A toy robot looks out through one wide eye screen, which must let two blue lamps glow through and hide the works when they are off. It fills a window in a curved face shell 1.8 mm thick: 74 mm wide, 11 mm high in the middle and 21 mm at the eyes, whose middles are 28 mm to each side. The lamps sit behind it, 24 mm to each side. A liner that follows the face 3.1 mm inside its outer surface backs the screen up as far as 34 mm to each side, and the screen must not come out to the front. A child's thumb may press an eye with 50 N. We make 100,000 toys a year, one screen in each.

The thumb load and the glow together point to tinted polycarbonate: clear enough for the lamps, dark when they are off, and tough. It is injection moulded in a polished cavity.

The screen goes in from behind. A 1.4 mm flange around its edge is wider than the window, so it can't leave to the front. The flange runs out for about 5 mm at each outer end, where the face turns back, and holds everywhere else. Behind the pane, a rim at least 1.3 mm thick runs back to the liner and carries a push there, except for about 10 mm at each outer end, which the liner doesn't reach. The rim bridges that gap: it is 4 mm deep there, and half the thumb's push in the middle bends it with 25 × 10 / 4 = 63 N mm, or 18 MPa, where polycarbonate yields at about 60. That lets the pane itself be only about 1.6 mm thick, which keeps it bright and quick to cool.

Seven raised hexagons over each eye and smaller ones between them break up the view inside. A raised frame with three ribs stands slightly proud of the pane. The flange's lowest corners are cut to a flat for the gate, out of sight behind the shell.

The part in FreeCAD (millimetres):

```python
"""Visor, drawn where it stands in the toy: x = 0 is the middle of the face, which looks along -y, and z counts up from the floor."""

import math
import FreeCAD as App
import Part
from FreeCAD import Vector

SLIGHT = 0.6
HEAD_WALL = 1.8
FACE_ROWS = [(40, 35, 0.5, 43, 5.5, 0.2), (66, 33, 7, 46, 4.3, 0), (96, 45, 15, 65, 3.5, 0.25), (126, 46, 23, 57, 3.2, 0.35),
             (128, 51, 23.5, 42, 2.4, 0), (143, 15, 27, 23, 2.2, 0), (143, 0, 27, 0, 2.2, 0)]
GROWTH = [(0, 1, 1), (0, 1, 0.9), (0, 1, 0.9), (0, 1.1, 1.2), (0.9, 1, 1.1), (1, 0.3, 0.2), (1, 0, 0)]
VISOR = [(0, 83.2), (16.6, 87.3), (25.5, 81.2), (34, 82), (36.8, 96.5), (31.6, 103.4), (15.7, 97.5), (0, 93.8)]  # x, z
VISOR_FLANGE = 1.4
VISOR_DEPTH = 3.1
VISOR_BACK = -13
FLANGE_FOOT = 80.2
EYE, EYE_CELL = (27.9, 92.2), (2.85, 5.9)  # middle of the honeycomb; a cell's radius across and its height
SMALL_CELLS = [(4.2, 87.6), (4.2, 92), (8.2, 90.6), (12.2, 89.5), (12.2, 93.9)]  # x, z, between the eyes
VISOR_RIM, VISOR_RIB_X = 0.8, 15.8


def both(half):
    """A closed outline from its half at x >= 0."""
    return [*half, *((-x, v) for x, v in reversed(half) if x)]


def at_y(outline, y):
    """The closed wire of an outline drawn in x and z, at that y."""
    points = [Vector(x, y, z) for x, z in outline]
    return Part.makePolygon(points + points[:1])


def grown(outline, by):
    """A polygon with its sides moved outward by so much."""
    points = [Vector(x, v, 0) for x, v in outline]
    sides = list(zip(points, points[1:] + points[:1]))
    turning = 1 if sum(a.cross(b).z for a, b in sides) > 0 else -1
    normals = [(b - a).normalize().cross(Vector(0, 0, turning)) for a, b in sides]
    moved = [p + (m + n) * (by / (1 + m.dot(n))) for p, m, n in zip(points, normals[-1:] + normals, normals)]
    return [(p.x, p.y) for p in moved]


def from_front(outline, back=35):
    """An outline drawn in x and z, carried from the front of the toy back to that y."""
    return Part.Face(at_y(outline, back)).extrude(Vector(0, -(back + 50), 0))


def block(x, y, z):
    return Part.makeBox(x[1] - x[0], y[1] - y[0], z[1] - z[0], Vector(x[0], y[0], z[0]))


def mirrored(shape):
    return [shape, shape.mirror(Vector(0, 0, 0), Vector(1, 0, 0))]


def spline(points, start, end):
    """A smooth cubic edge through the points, one per unit of its parameter, with these tangents at its ends."""
    last = len(points) - 1
    slopes = [start] + [Vector(0, 0, 0)] * (last - 1) + [end]
    for _ in range(40):
        for k in range(1, last):
            slopes[k] = ((points[k + 1] - points[k - 1]) * 3 - slopes[k - 1] - slopes[k + 1]) * 0.25
    after = [p + s * (1 / 3) for p, s in zip(points, slopes)]
    before = [p - s * (1 / 3) for p, s in zip(points, slopes)]
    poles = [points[0], after[0]] + [after[k] * 2 - before[k + 1] for k in range(1, last)] + [before[last], points[last]]
    curve = Part.BSplineCurve()
    curve.buildFromPolesMultsKnots(poles, [4] + [1] * (last - 1) + [4], [float(k) for k in range(last + 1)], False, 3)
    return curve.toShape()


def skin_section(row):
    z, half, widest, depth, full, prow = row

    def point(step, side):
        turn = min(max(step / 12, 0), 1) * math.pi / 2
        # cos(pi / 2) can't be allowed below zero under a broken power
        s, c = math.sin(turn), max(math.cos(turn), 0)
        reach = (s ** full + c ** full) ** (-1 / full)
        across = reach * s
        along = (1 - prow) * reach * c + prow * (1 - across)
        return Vector(side * half * across * (1 - 0.04 * along), widest - depth * along, z)

    edges = [Part.LineSegment(point(12, -1), point(12, 1)).toShape()]
    for side in (1, -1):
        start = (point(0.01, side) - point(0, side)) * 100
        end = (point(12, side) - point(11.99, side)) * 100
        edges.append(spline([point(k, side) for k in range(13)], start, end))
    return Part.Wire(edges)


def face_skin(grow=0.0):
    """The front of the head as one solid, grown outward by so much."""
    rows = [(z + grow * dz, half + grow * dw, widest, depth + grow * dd, *rest)
            for (z, half, widest, depth, *rest), (dz, dw, dd) in zip(FACE_ROWS, GROWTH)]
    last = len(rows) - 1

    def blend(t):
        return [sum(math.comb(last, k) * t**k * (1 - t) ** (last - k) * v for k, v in enumerate(column)) for column in zip(*rows)]

    return Part.makeLoft([skin_section(blend(0.985 * k / 20)) for k in range(21)], True, False, False, 8)


def visor_prism(grow, back=VISOR_BACK):
    slope = math.tan(math.radians(SLIGHT))
    corners = grown(both(VISOR), grow + 0.1 + (back - VISOR_BACK) * slope)
    return Part.makeLoft([at_y(corners, back), at_y(grown(corners, -(45 + back) * slope), -45)], True, True)


def hexagon(x, z, grow):
    across, high = EYE_CELL[0] + grow, EYE_CELL[1] / 2 + grow
    return [(x + across * dx, z + high * dz) for dx, dz in ((1, 0), (0.5, 1), (-0.5, 1), (-1, 0), (-0.5, -1), (0.5, -1))]


def gate_flat(z):
    """Trims the lowest corners to a flat for the gate."""
    return block((-50, 50), (-50, 0), (70, z))


def make_visor():
    x, z = EYE
    across, high = EYE_CELL
    cells = [(x, z + k * high) for k in (-1, 0, 1)] + [(x + side * 1.5 * across, z + k * high) for side in (-1, 1) for k in (-0.5, 0.5)]
    visor = visor_prism(0).common(face_skin(0.9))
    flange = visor_prism(VISOR_FLANGE).common(face_skin(-HEAD_WALL - 0.05)).cut(gate_flat(FLANGE_FOOT))  # behind the window
    visor = visor.fuse(flange)
    eye = Part.makeCompound([from_front(hexagon(*cell, -0.4), back=-12) for cell in cells])
    visor = visor.fuse(mirrored(eye.common(face_skin(1.4))))
    small = Part.makeCompound([from_front(hexagon(*cell, -1.1), back=-12) for cell in SMALL_CELLS])
    visor = visor.fuse(mirrored(small.common(face_skin(1.1))))
    # the raised frame: a rim, a rib in the middle and one before each eye
    ribs = [block((rib_x - VISOR_RIM / 2, rib_x + VISOR_RIM / 2), (-50, 0), (70, 110)) for rib_x in (-VISOR_RIB_X, 0, VISOR_RIB_X)]
    openings = visor_prism(-0.1 - VISOR_RIM, -12).cut(ribs)
    visor = visor.fuse(visor_prism(-0.1).cut(openings).common(face_skin(1.3))).removeSplitter()
    visor = visor.cut([face_skin(-VISOR_DEPTH), visor_prism(-1.3).common(face_skin(-0.7))])
    return visor.removeSplitter()


result = make_visor()
Part.show(result)
```
